- One of two hooks by which a rack power strip hangs on its rack, without tools.
- Keyhole in the rack's 2 mm sheet: opening 18, slot 10 wide, 12 down to its resting place.
- Seat: a flat round face, 14 across, on the strip's back, with an M4 thread on its axis. The sheet slides between this face and the hook.
- Room behind the sheet: 6.
- Load: 120 N downward if one hook carries everything. Nothing may catch as the strip is lifted off.
- Indoor air; the surface rubs on painted steel.
- 40,000 a year.

A headed pin suits a keyhole, and 40,000 a year suits cold heading. I use C10C steel, headed with its countersink, pierced and zinc plated.

The head is 17 mm across, to pass the 18 mm opening, and the neck 9.5 mm, to drop into the 10 mm slot. The neck is 3.2 mm long, so the 2 mm sheet has 1.2 mm of play. The head adds 2.4 mm, and stands 3.6 mm behind the sheet at most.

An M4 countersunk screw goes through a 4.5 mm hole. Its 9 mm sink lies wholly within the head, so nothing stands proud to catch. The head's edges are rounded by 1 mm to find the opening, and a 0.4 mm radius joins neck and head.

Round the hole the neck keeps 55 mm² of steel, so 120 N shears it at about 2 MPa.

CAD program (FreeCAD, mm):

```python
"""Peg."""

import FreeCAD as App
import Part
from FreeCAD import Vector

PEG_HEAD, PEG_HOLE, PEG_SINK = 17, 4.5, 9
PEG_HEAD_H, PEG_NECK, PEG_NECK_H = 2.4, 9.5, 3.2
PEG_EDGE, PEG_ROOT = 1, 0.4


def circles(shape, radius):
    return [
        e
        for e in shape.Edges
        if isinstance(e.Curve, Part.Circle) and abs(e.Curve.Radius - radius) < 1e-6
    ]


top = PEG_NECK_H + PEG_HEAD_H

neck = Part.makeCylinder(PEG_NECK / 2, PEG_NECK_H)
head = Part.makeCylinder(PEG_HEAD / 2, PEG_HEAD_H, Vector(0, 0, PEG_NECK_H))
peg = neck.fuse(head).removeSplitter()
peg = peg.makeFillet(PEG_ROOT, circles(peg, PEG_NECK / 2))
peg = peg.makeFillet(PEG_EDGE, circles(peg, PEG_HEAD / 2))

# 90 degree countersink, as deep as its radius
hole = Part.makeCylinder(PEG_HOLE / 2, top + 2, Vector(0, 0, -1))
sink = Part.makeCone(0, PEG_SINK / 2, PEG_SINK / 2, Vector(0, 0, top - PEG_SINK / 2))
peg = peg.cut(hole).cut(sink)

result = peg
Part.show(result)
```
